A user starts and stops a small quadcopter by pressing this button through the belly, where it must stay captive and must never hold the switch down at rest. From the belly's outer face, the floor is 1.2 mm thick and has a keyhole opening: a circle of 4.6 mm with a slot 2.2 mm wide that ends 4.4 mm from the circle's centre. Above that centre hangs a switch whose plunger tip lies 2.4 mm up, travels 0.25 mm and needs 1.6 N; a pilot-light hole that must stay open begins 4 mm from the centre, and 30,000 buttons are needed a year.

The stack of heights settles this part. The body fills the 1.2 mm floor and ends level with the belly. A flange 1.0 mm thick lies on the inside of the floor, so its top is 2.2 mm up and leaves 0.2 mm below the plunger. The switch is therefore free at rest, and the full stroke is 0.2 + 0.25 = 0.45 mm.

The flange is 5.8 mm across, 0.6 mm beyond the round opening on each side, so the button cannot fall out. It also stays clear of the pilot light. The body follows the keyhole with 0.2 mm of play, and its tail keeps it from turning.

It is moulded in PC-ABS and parted at the flange. The body narrows slightly toward the outside, so it leaves the mould and runs freely in the floor.

CAD program (CadQuery, mm):

```python
"""Power button."""

import math

import cadquery as cq

DRAFT = 0.7
WALL = 1.0
PAN = 1.2
BUTTON_D = 4.2
BUTTON_TAIL = (4.2, 1.8)


def button_plan(workplane, r=0.4):
    """A round button with a tail, its end corners rounded."""
    length, half = BUTTON_TAIL[0], BUTTON_TAIL[1] / 2
    root = math.sqrt((BUTTON_D / 2) ** 2 - half**2)
    return (
        workplane.moveTo(half, root)
        .lineTo(half, length - r)
        .tangentArcPoint((half - r, length), relative=False)
        .lineTo(-half + r, length)
        .tangentArcPoint((-half, length - r), relative=False)
        .lineTo(-half, root)
        .threePointArc((0, -BUTTON_D / 2), (half, root))
        .close()
    )


# The button leans in by the draft towards its face at z = 0
face_down = cq.Plane(origin=(0, 0, PAN), xDir=(-1, 0, 0), normal=(0, 0, -1))
button = button_plan(cq.Workplane(face_down)).extrude(PAN, taper=DRAFT)

# A flange keeps it in the shell and works the switch
flange = (
    cq.Workplane("XY", origin=(0, 0, PAN))
    .circle(BUTTON_D / 2 + 0.8)
    .extrude(WALL)
    .union(button_plan(cq.Workplane("XY", origin=(0, 0, PAN))).extrude(WALL))
)

result = button.union(flange)
```
